An idler has to carry the drive across to a toy's wheel axle. It spins freely on a fixed 1.5 mm steel pin between two bosses 5.4 mm apart. From the face of the left boss, both mating gears lie at 1.0 to 2.2 mm. The driver has 44 teeth with profile shift −0.4, at 10.8 mm centres. The driven gear has 22 teeth with shift −0.1, at 6.52 mm. Both are module 0.4, 20 degrees.

Expect 1,820 rpm, dry, in household dust. If the wheels are held, each mesh carries about 0.5 N. We build 200,000 toys a year with one idler in each.

With 44 teeth at 10.8 mm, the idler has 10 teeth. A shift of +0.4 balances the driver's −0.4, strengthens the roots and also suits the 6.52 mm centres of the other mesh.

The two meshes load the pin with 1 N at most, so wear decides the material. Acetal on steel needs no grease, and the part is injection moulded. The bore is 1.6 mm, which gives 0.1 mm of play on the pin.

I make it 5.0 mm long, although the mates are only 1.2 mm wide. The length fills the gap between the bosses with 0.2 mm at each end, so no spacer is needed, and it steadies the pinion on its pin.

Both ends rub on bosses, and a gate mark there would drag. A slot 1.0 mm wide and 0.5 mm deep crosses the left end, and the gates sit on its floor. The slot stops 0.3 mm short of the mating teeth.

The model, in build123d:

```python
"""Blue pinion, the idler: z = 0 is its left end, 0.2 mm from the left boss's face, and z runs to the right."""

import math
from build123d import *

GEAR_PLAY = 0.1             # play of the gears' bearings, on the diameter
LEAD_IN = 0.3
GATE_SLOT, GATE_PIP = 1.0, 0.5      # width and depth of the room for the pip that a pin gate leaves
MODULE = 0.4
PRESSURE_ANGLE = 20
PINION_FORM = (MODULE, 0.4, 1.35, 1.05, 0)
PINION_TEETH = 10
IDLER_LENGTH = 5.0
SHAFT_D = 1.5


def polar(origin, radius, degrees):
    return origin[0] + radius * math.cos(math.radians(degrees)), origin[1] + radius * math.sin(math.radians(degrees))


def bearing(a, b):
    return math.degrees(math.atan2(b[1] - a[1], b[0] - a[0]))


PITCH_UP = 6.5
SHOULDER_HEIGHT = 25.05


def bar(a, b, width, radius=0):
    """The corners of a strip from a to b."""
    across = bearing(a, b) + 90
    return [(*polar(end, side * width / 2, across), radius) for end, side in ((a, -1), (b, -1), (b, 1), (a, 1))]


def oblong(centre, size, angle=0, radius=0):
    return bar(polar(centre, -size[0] / 2, angle), polar(centre, size[0] / 2, angle), size[1], radius)


def profile(shape, inset=0.0):
    """The face of a circle (x, y, d) or of rounded corners, drawn in by inset."""
    if isinstance(shape, tuple):
        return Face(Wire.make_circle(shape[2] / 2 - inset, Plane((shape[0], shape[1], 0))))
    points, runs = [Vector(x, y) for x, y, _ in shape], []
    for k, (point, (_, _, radius)) in enumerate(zip(points, shape)):
        come, go = (point - points[k - 1]).normalized(), (points[(k + 1) % len(points)] - point).normalized()
        turn = math.atan2(come.cross(go).Z, come.dot(go))
        inward = Vector(-come.Y - go.Y, come.X + go.X).normalized()
        corner = point + inward * (inset / math.cos(turn / 2))
        radius = radius and max(radius - math.copysign(1, turn) * inset, min(radius, 0.5))
        tangent, rise = radius * abs(math.tan(turn / 2)), math.copysign(radius / math.cos(turn / 2) - radius, turn)
        runs.append((corner - come * tangent, corner + inward * rise, corner + go * tangent))
    edges = []
    for before, (start, middle, end) in zip(runs[-1:] + runs, runs):
        if (start - before[2]).length > 1e-6:
            edges.append(Edge.make_line(before[2], start))
        if (end - start).length > 1e-6:
            edges.append(Edge.make_three_point_arc(start, middle, end))
    return Face(Wire(edges))


def straight(shape, base, top, lead_in=0.0):
    """A seat, peg or short cut without draft, with a chamfer on its far end."""
    with BuildPart() as block:
        extrude(profile(shape).moved(Location((0, 0, base))), top - base, dir=(0, 0, 1))
        if lead_in:
            chamfer(block.faces().sort_by(Axis.Z)[-1 if top > base else 0].edges(), lead_in)
    return block.part


def seat(centre, d, mouth, floor, lead_in=LEAD_IN, draft=0.0):
    """The room of a round seat: d at its floor, with a lead-in at its mouth."""
    way = 1 if floor > mouth else -1
    r = d / 2 + abs(floor - mouth) * math.tan(math.radians(draft))
    with BuildPart() as room:
        with BuildSketch(Plane.XZ):
            Polygon((0, mouth), (r + lead_in, mouth), (r, mouth + way * lead_in), (d / 2, floor), (0, floor), align=None)
        revolve(axis=Axis.Z)
    return room.part.moved(Location((*centre, 0)))


def toothed(teeth, form):
    """An involute spur gear's face, with a tooth on +x."""
    module, shift, addendum, dedendum, thinning = form
    pitch_r, angle = module * teeth / 2, math.radians(PRESSURE_ANGLE)
    base_r, tip_r, root_r = pitch_r * math.cos(angle), pitch_r + module * addendum, pitch_r - module * dedendum
    thickness = module * (math.pi / 2 + 2 * shift * math.tan(angle)) - thinning

    def half(radius):
        roll = math.acos(min(base_r / radius, 1))
        return math.degrees(thickness / 2 / pitch_r + math.tan(angle) - angle - math.tan(roll) + roll)

    foot_r, step, edges = max(base_r, root_r), 360 / teeth, []
    for k in range(teeth):
        def at(radius, side):
            return polar((0, 0), radius, k * step + side * half(radius))

        for side in (-1, 1):
            edges.append(Edge.make_three_point_arc(*(at(radius, side) for radius in (foot_r, (foot_r + tip_r) / 2, tip_r))))
            if foot_r > root_r:
                edges.append(Edge.make_line(at(root_r, side), at(foot_r, side)))
        edges.append(Edge.make_line(at(tip_r, -1), at(tip_r, 1)))
        edges.append(Edge.make_line(at(root_r, 1), polar((0, 0), root_r, (k + 1) * step - half(root_r))))
    return Face(Wire(edges))


def teeth_between(teeth, form, base, top):
    with BuildPart() as gear:
        extrude(toothed(teeth, form).moved(Location((0, 0, base))), top - base, dir=(0, 0, 1))
    return gear.part


def idler_gate_slot():
    """Across the idler's end and two opposite teeth: the gates lie on its floor, under the face that bears on the boss."""
    tip_d = MODULE * (PINION_TEETH + 2 * PINION_FORM[2])
    return straight(oblong((0, 0), (tip_d + 1, GATE_SLOT)), 0, GATE_PIP)


STANCE = Location((0, 0, SHOULDER_HEIGHT)) * Rotation(0, PITCH_UP, 0) * Rotation(90, 0, 0)


def at(place, w=0.0, angle=0.0):
    return STANCE * Location((*place, w), angle)


with BuildPart() as pinion:
    add(teeth_between(PINION_TEETH, PINION_FORM, 0, IDLER_LENGTH))
    add(seat((0, 0), SHAFT_D + GEAR_PLAY, IDLER_LENGTH, 0), mode=Mode.SUBTRACT)
    add(idler_gate_slot(), mode=Mode.SUBTRACT)

result = pinion.part
```
